Please draw the piece that holds a drive shaft's front bearing and seal in the end of a robot's forearm tube. The same piece must centre the wrist on the tube.

Datum is the tube's front face, forward positive. The tube is bored 84 mm, 24 mm deep. The wrist's rear face meets the tube's face and has an 82 mm bore, 5 mm deep. Separate screws hold the wrist, and they must pull it fully home.

The bearing is 20 × 42 × 12 and sits from -11 to +1 mm. Bevel gears load it with about 0.7 kN across the shaft and push it rearward with about 0.1 kN. When the tube points down, about 4 kg of shafts and gears hang on it and pull it forward. Behind it a 25 × 35 × 7 lip seal sits from -23 to -16 mm and keeps the wrist's oil out of the tube.

One goes into each of 1,500 robots a year.

One turned ring in C45 does all three jobs. Bearing seat, seal seat and wrist pilot share one axis, so the wrist's gears line up with the shaft.

The outside is 84.04 mm, a press fit in the tube. It stops 1 mm short of the tube's face, so the wrist lands on the tube and not on this ring. From there a pilot of 81.98 mm stands 4 mm out of the tube, 1 mm less than the wrist's bore is deep.

Inside, the 42.01 mm bearing seat ends at a shoulder 11 mm behind the tube's face. That shoulder takes the rearward push of the bevel gears. Behind it the bore narrows to 35 mm for the seal.

The press fit in the tube squeezes the bearing seat by about 0.01 mm, so the seat is bored to 42.01 mm, which leaves 42.00 mm in the tube. It may come out up to 0.016 mm larger, but no smaller. A seat of 41.98 mm would end at 41.97 mm, and a grip of 0.03 mm would take about 0.024 mm off the bearing's inner clearance, which is only 0.005 to 0.020 mm in a normal 6004. But no shoulder holds the bearing in front, and without a grip the shaft's weight would draw it forward when the tube points down. So the bearing is set in its seat with a slow-setting retaining compound, on faces wiped free of oil. The bond covers over 1,400 mm² and has only about 40 N to hold. The carrier must be pressed into the tube before the compound sets, or the squeeze still reaches the bearing.

The loads are small for a ring 21 mm thick at the bearing, so there is no hardening. A film of oil protects it until it is inside the arm.

CAD program (CadQuery, mm):

```python
"""Bearing carrier. The tube's front face lies at z = 605, and +z is forward."""

import cadquery as cq

EDGE = 0.5
TIGHT = 0.02

BALL_6004_D = 42
SHAFT_SEAL_D = 35

TUBE_END = 605
CARRIER_D = 84
CARRIER_Z = 581
SQUEEZE = 0.01  # the press fit in the tube takes this off the bearing seat, where retaining compound holds the bearing
WRIST_PILOT_D = 82
WRIST_PILOT = 4
HOLLOW_BEARING_Z = (-32, 594)

shoulder = TUBE_END - 1
end = TUBE_END + WRIST_PILOT

# Turned outside: the press fit in the tube and the wrist's pilot
body = (
    cq.Workplane("XY", origin=(0, 0, CARRIER_Z))
    .circle(CARRIER_D / 2 + TIGHT)
    .extrude(shoulder - CARRIER_Z)
    .faces(">Z")
    .workplane()
    .circle((WRIST_PILOT_D - TIGHT) / 2)
    .extrude(end - shoulder)
)

# Seal bore right through, and the bearing seat from the front
body = (
    body.faces(">Z")
    .workplane()
    .hole(SHAFT_SEAL_D)
    .faces(">Z")
    .workplane()
    .hole(BALL_6004_D + SQUEEZE, end - HOLLOW_BEARING_Z[1])
)

# Lead-in chamfers on both ends of the seal bore and of the press fit, and on the front face
result = (
    body.edges(cq.selectors.RadiusNthSelector(0))
    .chamfer(EDGE)
    .edges(cq.selectors.RadiusNthSelector(-1))
    .chamfer(EDGE)
    .faces(">Z")
    .edges()
    .chamfer(EDGE)
)
```
